A robot's shank turns on a knee pin and is pulled by a pushrod. This part joins pin, rod and shank tube. Origin: knee pin, along z. The shank runs toward +x.

- Knee: two flanged bushes, 14 mm outside, 8 mm long in their seat, flanges 20 × 1 mm. They sit in a thigh fork with a 22.2 mm gap, 32 mm deep behind the pin.
- The fork's ears have 13 mm tip radius and widen to 45 mm at 50 mm from the pin. The thigh points from 215° to 340° as the knee moves, with stops 2° beyond.
- Rod pin: 8 mm, at (−113.6, −18), gripped over 20 mm, head 11 mm. The rod's eye with washers is 11 mm wide and stays parallel to the thigh. It is 20 mm across, and its flats end 32 mm from the pin, where the rod end becomes 20 mm round.
- Shank tube: 30 × 25 mm, axis y = 45, starting at x = 66, where its bore is countersunk 1 mm.
- Load: 900 N at (304, 28), pointing to 219°, with the thigh at 254°. The rod balances it.
- Outdoors, dry. 30 a year.

The 900 N gives 153 N m about the knee, and the rod answers with 1.5 kN. One piece milled from 7075 takes this without a joint between lever and shank.

The arm is 26 mm wide and 28 mm thick, with 12 mm edge radii. At the elbow, 895 N across the arm × 106 mm over about 2,090 mm³ gives 45 MPa.

The shank's spigot is 24.8 mm, 40 mm long, for bonding inside the tube. Its root sees 147 N m / 1,345 mm³ = 109 MPa, so it has a 1 mm radius. A 14 mm bore, 110 mm deep, lightens spigot and head.

The knee lug is 20 mm thick, so with two flanges it fills 22 of the fork's 22.2 mm. Both sides are relieved to 28 mm radius where the ears sweep.

At the rod, an 11.2 mm slot lets the eye swing. Spot faces bring the fork to the pin's 20 mm grip and sink its head.

The part in build123d (millimetres):

```python
"""Knee lever."""

import math
from build123d import *

LEAD = 0.5  # lead-in chamfer
GLUE_GAP = 0.2  # on the diameter of a bonded tube joint
CRANK_L, CRANK_ANGLE = 115, 60
SHANK_ANGLE = -129
SHANK_OFFSET = 45


def polar(radius, angle):
    return Vector(radius * math.cos(math.radians(angle)), radius * math.sin(math.radians(angle)))


ROD_FORK_W = 20
ROD_SLOT_W = 11.2
ROD_PIN_D = 8
ROD_PIN_SINK_D = 12
BUSH_D = 14
LEVER_T, LEVER_W, LEVER_EDGE_R, LEVER_SLOT_L, ELBOW_X, ELBOW_R = 28, 26, 12, 24, -28, 30
LUG_R = 18
LUG_T = 20
LUG_RELIEF_R = 28
LUG_FOOT = (2, 44)
SHANK_D, SHANK_BORE, SHANK_X, SHANK_SPIGOT = 30, 25, 66, 40
LEVER_HOLLOW_D = 14
LEVER_HOLLOW_L = 110
SPIGOT_ROOT_R = 1
HIGH = (Align.CENTER, Align.CENTER, Align.MAX)
LEVER_PIN = polar(CRANK_L, CRANK_ANGLE - SHANK_ANGLE)
LEVER_ARM = Plane(LEVER_PIN, x_dir=Vector(ELBOW_X, SHANK_OFFSET) - LEVER_PIN)


def drilled(diameter, depth):
    Cylinder(diameter / 2, depth, align=HIGH, mode=Mode.SUBTRACT)


def facing(point, way):
    return Plane(origin=point, z_dir=way).location


def nearest(shapes, *points):
    return [shapes.sort_by_distance(p)[0] for p in points]


def rims(part, diameter):
    return part.edges().filter_by(GeomType.CIRCLE).filter_by(lambda e: abs(2 * e.radius - diameter) < 0.001)


def lever_outline():
    """Knee lug, lever arm and the shank's head seen along the knee pin; the head runs on past its shoulder."""
    elbow = Vector(ELBOW_X, SHANK_OFFSET)
    along = (elbow - LEVER_PIN).normalized()
    side = Vector(-along.Y, along.X) * (LEVER_W / 2)
    outer, inner, end = SHANK_OFFSET + SHANK_D / 2, SHANK_OFFSET - SHANK_D / 2, SHANK_X + SHANK_SPIGOT + 2 * LEVER_T
    back = LEVER_PIN + side + along * ((outer - (LEVER_PIN + side).Y) / along.Y)
    throat = LEVER_PIN - side + along * ((inner - (LEVER_PIN - side).Y) / along.Y)
    heel, toe = (Vector(x, inner) for x in LUG_FOOT)
    touch = polar(LUG_R, math.degrees(math.atan2(toe.Y, toe.X) - math.acos(LUG_R / toe.length)))
    with BuildSketch() as outline:
        with BuildLine():
            Polyline(LEVER_PIN - side, throat, heel, (heel.X, 0), touch, toe, (end, inner), (end, outer), back, LEVER_PIN + side)
            ThreePointArc(LEVER_PIN + side, LEVER_PIN - along * (LEVER_W / 2), LEVER_PIN - side)
        make_face()
        Circle(LUG_R)
        crotch = (inner - LUG_R) / 2
        Rectangle(heel.X, inner, align=Align.MIN)
        with Locations((0, LUG_R + crotch)):
            Circle(crotch, mode=Mode.SUBTRACT)
        fillet(nearest(outline.vertices(), back, throat, toe), ELBOW_R)
        fillet(outline.vertices().group_by(Axis.X)[-1], LEVER_W / 2)
    return outline.sketch


spigot_end = facing((SHANK_X + SHANK_SPIGOT, SHANK_OFFSET, 0), (1, 0, 0))
with BuildPart() as lever:
    extrude(lever_outline(), amount=LEVER_T / 2, both=True)
    fillet(lever.edges().group_by(Axis.Z)[0] + lever.edges().group_by(Axis.Z)[-1], LEVER_EDGE_R)
    split(bisect_by=Plane.YZ.offset(SHANK_X), keep=Keep.BOTTOM)
    with Locations(spigot_end):
        Cylinder((SHANK_BORE - GLUE_GAP) / 2, SHANK_SPIGOT, align=HIGH)
        chamfer(lever.edges().group_by(Axis.X)[-1], LEAD)
        fillet(rims(lever, SHANK_BORE - GLUE_GAP).sort_by(Axis.X)[0], SPIGOT_ROOT_R)
    with Locations([facing((0, 0, s * LEVER_T), (0, 0, s)) for s in (-1, 1)]):  # the fork's ears sweep here
        drilled(2 * LUG_RELIEF_R, LEVER_T - LUG_T / 2)
    Hole(BUSH_D / 2)
    chamfer(rims(lever, BUSH_D), LEAD)
    with Locations(spigot_end):
        drilled(LEVER_HOLLOW_D, LEVER_HOLLOW_L)
    with Locations([facing(LEVER_PIN + Vector(0, 0, s * LEVER_T), (0, 0, s)) for s in (-1, 1)]):
        drilled(ROD_PIN_SINK_D, LEVER_T - ROD_FORK_W / 2)
    with Locations(LEVER_ARM):  # the rod's eye swings in this slot from stop to stop
        Box(2 * LEVER_SLOT_L, 2 * LEVER_W, ROD_SLOT_W, mode=Mode.SUBTRACT)
        Hole(ROD_PIN_D / 2)

result = lever.part
```
